Behind and below a small robot's elbow, the end of a servo and its bracket edges lie bare, and they need a light cover that fits both arms, 100 a year. The datum is the middle of the upper arm on the shoulder's roll axis (x rearward, z up the arm): the elbow axis runs along y at x −17, z −63, the servo's tail ends at x 21.5, its bracket's faces are at y ±17.65 and reach down to z −80, and M2 threads lie on both sides at x 19, z −55 and −71. The forearm's fork swings with its cheeks at y ±20.5 and, with the arm straight, brings screw heads up to z −82.7 below; the upper arm's own cover ends at z −44, and bracket screws at x −2.5, z −76.5 must stay free.

Only 2.85 mm lies between bracket and fork on each side, so the cover is a 1.5 mm shell of sintered PA12 with 0.15 mm play on the bracket. Its outside is at y ±19.3, leaving 1.2 mm to the swinging cheeks. Underneath it ends at z −81.8, which clears the fork's screw heads by 0.9 mm.

From the side it is an L: a full-height part behind x 15 wraps the tail, and a low strip runs forward to x 2 under the servo. The strip stops short of the bracket's screws.

It slides on from behind, so the inner edges of its sides are bevelled to lead it over the sheet. Four M2 screws go through cover and bracket into the servo's tail, which saves bosses of its own. The shape is symmetrical about the arm's middle, so left and right are the same piece.

The part in build123d (millimetres):

```python
"""Elbow cover. Caps the elbow servo's tail and underside. The origin is on the roll axis."""

import math
from build123d import *

SHEET = 1.5
WALL = 1.5
M2_CLEAR = 2.3
PLAY = 0.3
FIT = 0.15  # on each side, where a bracket or cover slides over what it is screwed to
LEAD_IN = 0.3  # the bevels inside the sides are twice this deep and four times this long
SERVO_TAIL = 38.5
SERVO_HALF = 16.0
TAIL_ROW, TAIL_HOLE = 8.0, 36.0
TAIL_HOLES = [(-TAIL_ROW, TAIL_HOLE), (TAIL_ROW, TAIL_HOLE)]
JAW = SERVO_HALF + FIT  # the inner faces of a bracket that takes the servo between them
LEG_HALF = 17.0  # a bracket's edge beside the screw rows
UPPER_ARM = 63.0
ELBOW_AHEAD = 17.0
COVER_BOTTOM = -44.0


class Outline(BaseSketchObject):
    """A polygon through corners (u, v), rounded where they are (u, v, radius)."""

    def __init__(self, *corners, mode=Mode.ADD):
        points, turns = [Vector(c[0], c[1]) for c in corners], []
        for k, (point, corner) in enumerate(zip(points, corners)):
            back, on = (points[k - 1] - point).normalized(), (points[(k + 1) % len(points)] - point).normalized()
            radius, half = (corner[2] if len(corner) > 2 else 0), math.acos(back.dot(on)) / 2
            land = radius / math.tan(half)
            turns.append((point + back * land, point + (back + on).normalized() * (radius / math.sin(half) - radius), point + on * land))
        super().__init__(face_through(turns), mode=mode)


def face_through(turns):
    """A face from its turns (start, middle, end), joined by straight lines."""
    edges = []
    for (start, middle, end), following in zip(turns, turns[1:] + turns[:1]):
        if (end - start).length > 1e-6:
            edges.append(Edge.make_three_point_arc(start, middle, end))
        if (following[0] - end).length > 1e-6:
            edges.append(Edge.make_line(end, following[0]))
    face = Face(Wire(edges))
    return face if face.normal_at().Z > 0 else -face


def both_halves(*corners):
    """These corners and their mirror images across the u axis."""
    return [*corners, *((c[0], -c[1], *c[2:]) for c in reversed(corners))]


def at_z(z):
    return Plane.XY.offset(z)


def holes(points, diameter):
    """Round holes in the sketch at hand."""
    with Locations(*points):
        Circle(diameter / 2, mode=Mode.SUBTRACT)


def elbow_point(across, along):
    """A point of the elbow servo's face in the upper arm's (x, z)."""
    return along - ELBOW_AHEAD, across - UPPER_ARM


link, back, top = JAW + SHEET + FIT, SERVO_TAIL - ELBOW_AHEAD + PLAY, COVER_BOTTOM - 1.5
bottom, front, rim = -UPPER_ARM - LEG_HALF - PLAY, 2.0, TAIL_HOLE - ELBOW_AHEAD - 4
with BuildPart() as cover:
    with BuildSketch(Plane.XZ):
        Outline((back + WALL, top, 1), (back + WALL, bottom - WALL, 3.5), (front, bottom - WALL), (front, bottom + 5), (rim, bottom + 5, 2), (rim, top))
        holes([elbow_point(*hole) for hole in TAIL_HOLES], M2_CLEAR)
    extrude(amount=link + WALL, both=True)
    with BuildSketch(Plane.XZ):
        Outline((back, top), (back, bottom, 2), (front, bottom), (front, top))
    extrude(amount=link, both=True, mode=Mode.SUBTRACT)
    with BuildSketch(at_z(top)):  # lead-ins
        for x in (front, rim):
            Outline(*both_halves((x, link + 2 * LEAD_IN), (x + 4 * LEAD_IN, link)))
    extrude(amount=bottom - top, mode=Mode.SUBTRACT)

result = cover.part
```
